At the nose of a small robot car, a forward-looking M18 × 1 barrel sensor needs a holder that survives running into a wall: 30 N straight back on its lens. Two M3 screws stand up from the deck 10 mm to either side of the centreline, and thin nuts on them form the seat for this part; a flat ribbon of wires passes between them below the seat. The sensor's axis is 20 mm above the seat, its lens 33 mm ahead of the screws, and its thread runs from 4.5 to 39.5 mm behind the lens, with two clamping nuts 24.5 mm across and 9 mm long. A battery stands 19 mm to one side of the centreline, and nothing may rise more than 37 mm above the seat. Indoor use, 400 a year.

An angle does it: a foot on the two nuts, and an upright that the sensor's own nuts clamp from both sides. I cut it by laser from 3 mm acrylic and bend it hot over a form, with an inside radius of 3 mm.

The crash sets the thickness. The force acts 18.5 mm above the middle of the foot, so 30 × 18.5 = 555 N mm. Across the two 3.2 mm holes, 28 − 6.4 = 21.6 mm of width is left: 555/(21.6 × 3²/6) = 17 MPa, about a quarter of acrylic's strength. A 2 mm sheet would see about 40 MPa, too near once the holes concentrate it.

The width of 28 mm leaves 4.85 mm beside the 18.3 mm hole and 5 mm to the battery. The head is round about the sensor's axis, so the top is 34 mm above the seat. The screws sit 6.5 mm behind the upright, which keeps an M3 nut's corners off the bend. The foot is 11 mm long.

CAD program (CadQuery, mm):

```python
"""Sensor bracket: z = 0 is the top of the foot, 3 mm above the seat; x = 0 is the upright's rear face, and +x points ahead.

The constants are places on the car: Z is the height above the floor, and Y runs rearward.
"""

import cadquery as cq

SIDES = (1, -1)
M3_HOLE = 3.2
M3_THIN_NUT = 1.5
PLATE_T, PLATE_Z = 4, 7  # the deck's thickness, and its underside's height above the floor
PLATE_TOP = PLATE_Z + PLATE_T
EYE_Z = 32.5
STAND_T, STAND_BEND_R, STAND_Y = 3, 3, -102  # 30 N on the lens bend the foot to 17 MPa across its holes
STAND_W, STAND_FOOT_L, STAND_CORNER, STAND_HOLE = 28, 11, 2, 18.3
STAND_SCREW_X, STAND_SCREW_Y = 10, -95.5
STAND_Z = PLATE_TOP + M3_THIN_NUT  # the ribbon runs under the foot
STAND_RISE = EYE_Z - STAND_Z

radius = STAND_BEND_R
thickness = STAND_T
width = STAND_W
axis = STAND_RISE - STAND_T  # the round head's centre, above the top of the foot

# The foot, the bend and the upright, up to the head's centre
bracket = (
    cq.Workplane("XZ")
    .moveTo(-STAND_FOOT_L, -thickness)
    .lineTo(-radius, -thickness)
    .tangentArcPoint((thickness, radius), relative=False)
    .lineTo(thickness, axis)
    .lineTo(0, axis)
    .lineTo(0, radius)
    .tangentArcPoint((-radius, 0), relative=False)
    .lineTo(-STAND_FOOT_L, 0)
    .close()
    .extrude(width / 2, both=True)
    .faces("<X")
    .edges("|Z")
    .fillet(STAND_CORNER)
)

# The screw holes in the foot
bracket = (
    bracket.copyWorkplane(cq.Workplane("XY"))
    .pushPoints([(STAND_Y - STAND_SCREW_Y, s * STAND_SCREW_X) for s in SIDES])
    .hole(M3_HOLE)
)

# The upright's round head, and the hole in it
head_plane = cq.Workplane("YZ", origin=(0, 0, axis))
head = (
    head_plane.moveTo(-width / 2, 0)
    .threePointArc((0, width / 2), (width / 2, 0))
    .close()
    .extrude(thickness)
)
opening = head_plane.circle(STAND_HOLE / 2).extrude(thickness)

result = bracket.union(head).cut(opening)
```
